Fitters reach a robot's cables through an opening in the back of its turning column. It needs a removable cover, 400 a year.

The back has two flat faces that meet in a level ridge. From the ridge the upper one leans 13.1° inward from the vertical, and the lower one 17.8° inward. Measured from the ridge along these faces, and from the middle of the opening:
- the opening is 224 mm wide, and runs from 72 mm below the ridge to 205 mm above;
- the column has four M6 threads, 20 and 200 mm above the ridge, 124 mm to either side;
- the faces are about 280 mm wide, and end 91 mm below and 256 mm above.

The cover carries no load but gets knocked. It must shed wet sawdust and come off with one hand tool.

Two flat faces ask for one sheet with one bend: 13.1 + 17.8 = 30.9°. I cut it by laser from 2 mm DC01, bend it on the brake and powder-coat it.

The sheet is 270 mm wide, so it laps the opening by 23 mm on each side. It reaches 232 mm up and 86 mm down from the ridge, which laps the top by 27 mm and the bottom by 14 mm and still ends on the column's faces.

All four 6.6 mm holes are in the upper leaf, where the threads are. The lower leaf has no screws. It is short, and the bend stiffens it along its root. That also means that the bend angle decides how closely the lower edge lies, so the angle is the size to check on this part.

The part in build123d (millimetres):

```python
"""Rear cover. The origin is on the ridge, in the middle of the opening; x runs up the upper leaf and z points out of the column."""

import math
from build123d import *

CLEAR = {3: 3.4, 4: 4.5, 5: 5.5, 6: 6.6, 8: 9, 10: 11, 12: 13.5, 16: 17.5, 24: 26}
BACK = [(-398, 660), (-456, 410), (-428, 323)]  # the sloping back, in the column's own x and z (z is up); the middle point is the ridge
COVER_Y, COVER_T, COVER_UP, COVER_DOWN = (-36, 234), 2, 232, 86
Y = Vector(0, 1, 0)
Z = Vector(0, 0, 1)
CENTRE = ((0, 0),)
CUT = Mode.SUBTRACT


def corners(w, h, centre=(0, 0), *radius):
    return [(centre[0] + i * w / 2, centre[1] + j * h / 2, *radius) for i, j in ((-1, -1), (1, -1), (1, 1), (-1, 1))]


def sheet_at(axis, level):
    return {"X": Plane.YZ.offset(level), "Y": Plane.XZ.offset(-level), "Z": Plane.XY.offset(level)}[axis]


def drawn(plane, points):
    """A polygon; a third number rounds that corner."""
    with BuildSketch(plane) as sketch:
        with BuildLine():
            Polyline([p[:2] for p in points], close=True)
        make_face()
        for p in points:
            if len(p) > 2:
                fillet(sketch.vertices().sort_by_distance((*p[:2], 0))[0], p[2])
    return sketch.sketch


def outline(axis, level, points):
    return drawn(sheet_at(axis, level), points)


def discs(axis, level, d, points=CENTRE, bore=0):
    with BuildSketch(sheet_at(axis, level)) as sketch:
        with Locations(*points):
            Circle(d / 2)
            if bore:
                Circle(bore / 2, mode=CUT)
    return sketch.sketch


BACK_LEAN = [math.degrees(math.atan2(x - BACK[1][0], abs(z - BACK[1][1]))) for x, z in BACK[::2]]
COVER_W = COVER_Y[1] - COVER_Y[0]
COVER_HOLES = corners(180, COVER_W - 22, (110, 0))

bend = math.radians(sum(BACK_LEAN))
tip = (-COVER_DOWN * math.cos(bend), -COVER_DOWN * math.sin(bend))
with BuildPart() as cover:
    extrude(outline("Y", -COVER_W / 2, [(COVER_UP, 0), (0, 0, COVER_T), tip, (tip[0] - COVER_T * math.sin(bend), tip[1] + COVER_T * math.cos(bend)),
                                        (-COVER_T * math.tan(bend / 2), COVER_T, 2 * COVER_T), (COVER_UP, COVER_T)]), COVER_W, Y)
    extrude(discs("Z", 0, CLEAR[6], COVER_HOLES), COVER_T, Z, mode=CUT)

result = cover.part
```
